- Links a lift gearbox to a bevel box in a mobile robot. One per robot, 300 a year.
- The two boxes' shaft ends face each other on one axis, 94 mm apart.
- A jaw coupling sits on each of them: 56 mm long, bore 14 mm, hub keyway 5 mm wide and 2.3 mm deep. Its elastic star needs 14 mm between shaft ends.
- The hubs are half shells, so the shaft is laid in from the side and then clamped.
- Torque in a lift is up to 5.5 N m at 300 rpm, in both directions. The couplings are rated 12 N m.
- It runs under a guard in dry indoor air.

Two 14 mm gaps out of 94 mm leave a shaft 66 mm long, which enters each hub by 21 mm.

Bright C45 bar already has the right surface, so the shaft is cut to length at 13.98 mm diameter, chamfered 0.5 mm, keywayed and blackened. Nothing is turned along its length.

The hubs have keyways, so keys carry the torque and none of it depends on the clamps' grip. That grip alone keeps the hubs from sliding along the shaft and out of their jaws, so the clamp screws must still be tightened fully. Each keyway is 5 × 16 mm and 3 mm deep, centred 12 mm from the end. It stays closed at both ends and lies wholly inside the hub, so the key cannot wander. Both keyways are on the same side and can be milled in one clamping.

Even at the couplings' 12 N m, taking only the 11 mm left under a keyway as a round bar, the shear stress is 46 MPa.

The model, in CadQuery:

```python
"""Short shaft."""

import cadquery as cq

JACK_X = 350
SHAFT_D = 14
SHAFT_PLAY = 0.02
GEARBOX_X = -120
BOX_STUB = 68
COUPLING_GAP = 14
KEY_SHAFT = (5, 16, 3, 2.3)
KEY_FROM_END = 12
SIDES = (1, -1)


def key_seat(key, shaft):
    """A closed keyway along z, on the -x side of a shaft."""
    width, length, depth, _ = key
    return (
        cq.Workplane("YZ")
        .workplane(offset=depth - shaft / 2)
        .slot2D(length, width, 90)
        .extrude(-width)
    )


LINE_LENGTHS = [JACK_X - s * GEARBOX_X - 2 * (BOX_STUB + COUPLING_GAP) for s in SIDES]
length = LINE_LENGTHS[1]

shaft = (
    cq.Workplane("XY")
    .circle((SHAFT_D - SHAFT_PLAY) / 2)
    .extrude(length)
    .edges("%CIRCLE")
    .chamfer(0.5)
)
seat = key_seat(KEY_SHAFT, SHAFT_D)
for z in (KEY_FROM_END, length - KEY_FROM_END):
    shaft = shaft.cut(seat.translate((0, 0, z)))

result = shaft
```
